A hydraulic power pack has to be held upright above a steel floor plate in a truck's housing.

- The pack weighs about 7 kg with oil. Its tank reaches forwards, so its centre of mass lies about 50 mm ahead of the block's rear face. Its valve block is 90 mm square in plan and 70 mm high, with its middle 131 mm above the floor plate.
- Two through-holes for M8 screws cross the block from front to back, 64 mm apart, at mid-height. The block's rear face is the datum.
- The oil tank hangs under the block, begins 2 mm ahead of that face, and ends 4 mm above the floor plate.
- The floor plate has two M8 threads, 56 mm apart, 34 mm behind the datum.
- Allow for 3 g of shock as the truck crosses door sills.
- The pack must come off forwards, with tools from the front only.
- Make 300 a year.

With the tank only 4 mm off the floor plate there is no room for a foot under the pack, so the foot points backwards. The bracket is a plain L of 8 mm S235, laser-cut, folded once and drilled.

The upright is 90 mm wide and 166 mm high. It covers the block's whole rear face up to its top edge. Two M8 threads in it, 64 mm apart at 131 mm height, take long screws put through the block from the front, so nobody has to reach behind. The 8 mm thickness gives those threads one diameter of length.

Strength is not what sets the thickness: 7 kg at 3 g acts 70 mm ahead of the line where the foot begins to bear, and bends it there with 14 N m, about 15 MPa. The foot is 62 mm long with two Ø9 holes. The bend has a 12 mm inner radius.

The part in build123d (millimetres):

```python
"""Pump bracket."""

from build123d import *

X = Vector(1, 0, 0)
Z = Vector(0, 0, 1)
SIDES = (-1, 1)
CLEAR = {3: 3.4, 4: 4.5, 5: 5.5, 6: 6.6, 8: 9.0, 10: 11.0, 12: 13.5}
BAY_Z = 312
BAY_T = 12
PUMP_X, PUMP_Y, PUMP_Z, PUMP_BLOCK, PUMP_BRACKET_T, PUMP_SCREW = 140, 285, 455, (90, 90, 70), 8, 32
PUMP_FEET = [(106, PUMP_Y + s * 28) for s in SIDES]


def outline(*corners):
    """A face through corners (u, v) or (u, v, radius)."""
    with BuildSketch() as face:
        points = [c[:2] for c in corners]
        turn = sum(a[0] * b[1] - a[1] * b[0] for a, b in zip(points, points[1:] + points[:1]))
        Polygon(*(points if turn > 0 else points[::-1]), align=None)
        for u, v, *radius in corners:
            if radius:
                fillet(face.vertices().sort_by_distance((u, v, 0))[0], radius[0])
    return face.sketch


def rod(d, start, way, length):
    return Solid.make_cylinder(d / 2, length, Plane(start, z_dir=way))


t, half, top = PUMP_BRACKET_T, PUMP_BLOCK[1] / 2, PUMP_Z + 35 - BAY_Z - BAY_T
with BuildPart() as part:
    with BuildSketch(Plane.XZ):
        add(outline((-62, 0), (0, 0, 2.5 * t), (0, top), (-t, top), (-t, t, 1.5 * t), (-62, t)))
    extrude(amount=half, both=True)
    add([rod(CLEAR[8], (x - PUMP_X, y - PUMP_Y, 0), Z, t) for x, y in PUMP_FEET], mode=Mode.SUBTRACT)
    add([rod(8, (0, s * PUMP_SCREW, PUMP_Z - BAY_Z - BAY_T), -X, t) for s in SIDES], mode=Mode.SUBTRACT)

result = part.part
```
